Soil and wash water must stay out of the needle bearings in a drive shaft's cross joints, and grease must stay in. When the farmer pumps in fresh grease, the old has to get out past this seal.

From the joint's centre outward: the cross has a flat shoulder at 18 mm, and from there a ground journal 21.93 mm across. A loose washer, 31.4 mm across and 0.8 mm thick, lies on the bearing cup's mouth at 23.5 mm, and the seal has to hold it there. The cup has a neck of 32 mm from 23.5 to 26 mm, then widens to 35 mm.

The seal is fitted to the cup first, and both then pass through a 35 mm bore. The journal rocks up to 25° each way, nine times a second. Reckon with 70 °C. There are eight per shaft, so 160,000 a year.

Grease and 70 °C point to nitrile, press-moulded, with the parting on the end faces and away from the lip.

It holds by stretch alone. As moulded, the grip is 31 mm on the 32 mm neck and the lip 21 mm on the 21.93 mm journal. I allow 0.4 mm for moulding scatter, and heat takes an estimated 0.25 mm at the neck and 0.17 mm at the lip. About 0.35 mm of tightness is left at both.

The lip is under 1 mm thick and ends in a 0.5 mm land. It slopes away from the needles toward the cross, so grease pressure from inside lifts it and lets the old grease out. A step inside traps the washer against the cup's mouth.

The outside is 33.5 mm as moulded and about 34.5 mm when stretched on, so it passes the 35 mm bore. The rim stops 0.3 mm short of the cross's shoulder and doesn't rub.

The part in CadQuery (millimetres):

```python
"""Seal. Grips the cup's neck and holds the washer on its mouth. The thin lip points away from the needles, so that fresh grease lifts it and drives the old out. z = 0 is the cross's shoulder, 18 mm from the joint's centre, and z runs outward to the cup."""

import cadquery as cq

CUP_MOUTH = 23.5
CUP_NECK_D = 32
CUP_NECK = 2.5
JOURNAL_D = 22
SHOULDER = 18
SEAL_D, SEAL_GAP = 33.5, 0.3  # its rim stands clear of the cross's shoulder
SEAL_GRIP, SEAL_WALL, LIP_ROOT_R, LIP_END, LIP_LAND = 0.5, 1.3, 13, 1.4, 0.5  # drawn unstretched
WASHER_T = 0.8

r, lip_r, grip_r = SEAL_D / 2, JOURNAL_D / 2 - SEAL_GRIP, CUP_NECK_D / 2 - SEAL_GRIP
seat, top = CUP_MOUTH - WASHER_T - SHOULDER, CUP_MOUTH + CUP_NECK - SHOULDER
corner_r = 0.5

seal = (
    cq.Workplane("XZ")
    .moveTo(r - SEAL_WALL, SEAL_GAP)
    .lineTo(r - corner_r, SEAL_GAP)
    .tangentArcPoint((corner_r, corner_r))
    .lineTo(r, top)
    .lineTo(grip_r, top)
    .lineTo(grip_r, seat)
    .lineTo(LIP_ROOT_R, seat)
    .lineTo(lip_r, LIP_END + LIP_LAND)
    .lineTo(lip_r, LIP_END)
    .lineTo(lip_r + LIP_LAND, LIP_END)
    .lineTo(LIP_ROOT_R, seat - SEAL_WALL)
    .lineTo(r - SEAL_WALL - corner_r, seat - SEAL_WALL)
    .tangentArcPoint((corner_r, -corner_r))
    .close()
    .revolve(360, (0, 0, 0), (0, 1, 0))
)

result = seal
```
